- Keeps the output bearing of a robot joint in its housing, and holds the seal that keeps the gear's grease in.
- Heights from the joint's output face: a turning flange, 108 mm across, ends at 9 mm. The bearing's outer ring, 64.2 to 80 mm in diameter, has its face at 15 mm.
- The housing is 110 mm across and ends 0.15 mm behind the bearing's face. It has twelve M4 threads on a 96 mm circle.
- Seal: 56 × 68 × 4 mm, pressed in, running on a 56 mm shaft.
- The bearing takes a tilting load of 140 N m.
- Six are needed a year.

There are 6 mm between the turning flange and the bearing. The plate takes 5 mm and leaves a gap of 1 mm. No screw head fits in that gap, so the twelve M4 are countersunk 0.1 mm below the face.

The 68 mm bore does two jobs. It holds the 4 mm seal within the plate's thickness, and it leaves a lip that covers the outer 6 mm of the bearing ring without touching the inner one. As the housing ends 0.15 mm short, the lip presses on the bearing before the plate can reach the housing.

A tilt of 140 N m loads the worst screw with 4 × 140 / (12 × 0.096) = 490 N, which is little for an M4. The plate is turned from 7075-T6 bar in two set-ups, drilled, and painted like the housing, whose 110 mm diameter it shares.

The model, in CadQuery:

```python
"""Small pressure plate."""

import cadquery as cq

CLEARANCE = {2: 2.4, 2.5: 2.9, 3: 3.4, 4: 4.5, 5: 5.5, 6: 6.6, 8: 9}
SUNK_HEAD = {3: (6.72, 2), 4: (8.96, 2.5), 5: (11.2, 3)}  # across, key
LEAD = 0.5
D = 110
BEARING_BORE = 50
PLATE_BOLTS = 96
PLATE_COUNT = 12
PRESSURE_Z = 10
ROLLER_Z = 15
LAND = 6
SEAL_RADIAL = 6


def pressure_plate():
    """Clamps the bearing's outer ring and holds the output seal."""
    seal = BEARING_BORE + LAND + 2 * SEAL_RADIAL
    return (
        cq.Workplane("XY", origin=(0, 0, PRESSURE_Z))
        .circle(D / 2)
        .circle(seal / 2)
        .extrude(ROLLER_Z - PRESSURE_Z)
        .edges(cq.selectors.RadiusNthSelector(-1))
        .chamfer(LEAD)
        .edges(cq.selectors.RadiusNthSelector(0))
        .chamfer(0.3)
        .faces("<Z")
        .workplane(origin=(0, 0, PRESSURE_Z))
        .polarArray(PLATE_BOLTS / 2, 0, 360, PLATE_COUNT)
        .cskHole(CLEARANCE[4], SUNK_HEAD[4][0] + 2 * 0.1, 90)
    )


result = pressure_plate()
```
